When a robot's first axis overruns its range, this part on the turning turret strikes a sliding shoe in the base and pushes it against cushions. 300 a year.

Datum: first axis; heights downward from the turret's ring face.

- Mounts on that face: an aluminium casting between radius 57.5 and 90, with 28 mm of depth at most.
- Shoe: its striking tooth spans radius 71.5 to 84.5 and ±4°, from 2 to 10 mm below the face. Below 10 mm it widens to ±10°.
- Contact must come after 172° of turn from the opposite side, in both directions.
- The base's fixed lip has an inner radius of 86.
- Peak force: 9 kN along the circle, in either direction.
- Greased, enclosed, struck rarely; it must not work loose, since reaching it means taking the turret off.

Contact at 172° leaves 8° for both teeth, so this one also spans ±4°. It stands 8 mm down, which keeps 2 mm to the wide part of the shoe, and ends at radius 83.5, 2.5 mm inside the lip.

At mid radius the tooth is 10.6 mm thick and 14.5 mm wide. With 9 kN about 5 mm below the face, bending gives 45,000 / (14.5 × 10.6² / 6) = 166 MPa. I mill it from 42CrMo4, which carries that with a good margin.

Two M5 screws alone shouldn't take 9 kN sideways. So the tooth grows out of a foot, 44 × 16 mm and 10 mm deep, let into a close pocket in the casting. The rounded ends press on about 160 mm², or 56 MPa on average, before the screws touch their holes. The screws keep the foot from tipping, which loads one with about 9 kN × 10 / 36 = 2.5 kN. Their heads are sunk 5.5 mm beside the tooth. Medium thread lock, on threads free of grease, keeps them from working loose.

CAD program (FreeCAD, mm):

```python
"""J1 stop dog."""

import math
import FreeCAD as App
import Part
from FreeCAD import Vector

CLEAR = {3: 3.4, 4: 4.5, 5: 5.5, 6: 6.6}


def polar(r, angle):
    return Vector(r * math.cos(math.radians(angle)), r * math.sin(math.radians(angle)), 0)


def sector(r0, r1, a0, a1):
    """A part of a ring in the XY plane."""
    middle = (a0 + a1) / 2
    return Part.Face(Part.Wire([
        Part.Arc(polar(r1, a0), polar(r1, middle), polar(r1, a1)).toShape(),
        Part.LineSegment(polar(r1, a1), polar(r0, a1)).toShape(),
        Part.Arc(polar(r0, a1), polar(r0, middle), polar(r0, a0)).toShape(),
        Part.LineSegment(polar(r0, a0), polar(r1, a0)).toShape(),
    ]))


def slot(x, pitch, width, z):
    """A slot along Y, centred on x."""
    r, y = width / 2, pitch / 2
    return Part.Face(Part.Wire([
        Part.Arc(Vector(x + r, y, z), Vector(x, y + r, z), Vector(x - r, y, z)).toShape(),
        Part.LineSegment(Vector(x - r, y, z), Vector(x - r, -y, z)).toShape(),
        Part.Arc(Vector(x - r, -y, z), Vector(x, -y - r, z), Vector(x + r, -y, z)).toShape(),
        Part.LineSegment(Vector(x + r, -y, z), Vector(x + r, y, z)).toShape(),
    ]))


TOOTH_ARC = 4  # where it ends, to both sides
DOG_R, DOG_FOOT, DOG_PITCH, DOG_H = 76, (16, 10), 28, 8  # the J1 stop dog is let into the skirt: radius; width and depth; screws; its tooth
DOG_BOLTS = [(DOG_R, s * DOG_PITCH / 2) for s in (1, -1)]
SINK_D, SINK_DEPTH = 9.5, 5.5  # counterbores

foot = slot(DOG_R, DOG_PITCH, DOG_FOOT[0], -DOG_FOOT[1]).extrude(Vector(0, 0, DOG_FOOT[1]))
tooth = sector(DOG_R - 7, DOG_R + 7.5, -TOOTH_ARC, TOOTH_ARC).extrude(Vector(0, 0, DOG_H))
dog = foot.fuse(tooth).removeSplitter()

for x, y in DOG_BOLTS:
    counterbore = Part.makeCylinder(SINK_D / 2, SINK_DEPTH + 0.2, Vector(x, y, -SINK_DEPTH))
    screw_hole = Part.makeCylinder(CLEAR[5] / 2, DOG_FOOT[1], Vector(x, y, -DOG_FOOT[1] - 1))
    dog = dog.cut(counterbore).cut(screw_hole)

result = dog.removeSplitter()
Part.show(result)
```
